- Covers the top and nose of a gait trainer's front leg, where patients and staff may kick it and cleaners wipe it.
- Datum: the leg's front end, lengths to the rear, heights from the floor.
- The leg is a box 80 mm wide, its top at 175 mm.
- A castor turns under it about a point 78 mm back. It sweeps a radius of 92 mm, up to 123 mm high.
- An upright's front face, 50 mm wide and in the middle of the leg, rises from the leg's top at 503 mm and leans 27° forward.
- Flat side sheets lie on the leg's flanks, 80 mm apart. They will be cut to this part's line, and the outer one joined to its edge.
- It must end at least 50 mm above the floor. No load beyond knocks.
- 60 a year.

One strip of 2 mm aluminium 5052 does the whole run, so there is no seam across the top to catch dirt. It is laser-cut 80 mm wide, folded at the nose and rolled at the upright, then powder coated after welding to the side sheet.

The top runs level at 180 mm, which leaves 3 mm over the leg. At the front it folds down and forward, ending 88 mm ahead of the leg and 77 mm above the floor. This slope clears the castor's sweep by about 27 mm, and a raised shoe meets an incline instead of an upright edge. A shoe on the floor slips under the nose, though, and the instep or ankle meets the sheet's lower end. Square-cut edges could break the skin there, so both edges of this end are rounded to 1 mm before the part is welded and coated, which makes it a half-round. A hard knock on so thin an end can still bruise. Cut to this part's line, each side sheet comes to a sharp point beside it. The side sheets' designer is asked to round these points to 1 mm too, in outline and on their free edges.

Toward the upright the sheet turns up in a 60 mm radius, easy to wipe, and ends at 294 mm. There it stands about 5 mm ahead of the upright's face, so the opening ahead of it is nearly closed without the two touching. Beside the upright, 15 mm stay open to each side sheet.

CAD program (build123d, mm):

```python
"""Front leg top. x = 0 is the middle of the leg; y runs to the rear, with the leg's front end at y = -530; z is the height from the floor."""

import math
from build123d import *

Z = Vector(0, 0, 1)


def sin(a):
    return math.sin(math.radians(a))


def tan(a):
    return math.tan(math.radians(a))


LEG_TUBE = (80, 40, 2)  # width, height and wall of the leg
COVER_T = 2
COVER_LOW = 78
COVER_TOP = 180
NOSE_Y = (-618, -535)
LEG_TOP_FRONT = [(NOSE_Y[0], COVER_LOW), (NOSE_Y[1], COVER_TOP, 5), (-53, COVER_TOP, 60), (-95, 294)]
NOSE_EDGE_R = 1  # both edges of the lower end, which an instep or ankle can meet


def corner(before, at, after):
    """Start, middle and end of the arc that rounds a corner (u, v, radius)."""
    p = Vector(*at[:2])
    a, b = (Vector(*before[:2]) - p).normalized(), (Vector(*after[:2]) - p).normalized()
    half = a.get_angle(b) / 2
    return p + a * (at[2] / tan(half)), p + (a + b).normalized() * (at[2] / sin(half) - at[2]), p + b * (at[2] / tan(half))


def outline(points):
    """A face through corners (u, v), or (u, v, radius) where they are rounded."""
    arcs = [corner(points[k - 1], p, points[(k + 1) % len(points)]) if len(p) > 2 else (Vector(*p),) for k, p in enumerate(points)]
    edges = []
    for arc, following in zip(arcs, arcs[1:] + arcs[:1]):
        if len(arc) > 1:
            edges.append(Edge.make_three_point_arc(*arc))
        if (following[0] - arc[-1]).length > 1e-6:
            edges.append(Edge.make_line(arc[-1], following[0]))
    return Face(Wire(edges))


def beside(points, t):
    """The line that runs t to the left of an open line of corners."""
    ways = [(Vector(*b[:2]) - Vector(*a[:2])).normalized() for a, b in zip(points, points[1:])]
    result = []
    for p, a, b in zip(points, ways[:1] + ways, ways + ways[-1:]):
        q = Vector(*p[:2]) + Z.cross(a + b) * (t / (1 + a.dot(b)))
        result.append((q.X, q.Y, p[2] - math.copysign(1, a.cross(b).Z) * t) if len(p) > 2 else (q.X, q.Y))
    return result


def strip(points, t, r):
    """The section of a bent sheet, which lies to the left of the line; both edges of its last end are rounded."""
    back = beside(points, t)
    return outline(points[:-1] + [(*points[-1], r), (*back[-1], r)] + back[-2::-1])


line = LEG_TOP_FRONT

with BuildPart() as top:
    with BuildSketch(Plane.YZ):
        add(strip(line[::-1], COVER_T, NOSE_EDGE_R))
    extrude(amount=LEG_TUBE[0] / 2, both=True)

result = top.part
```
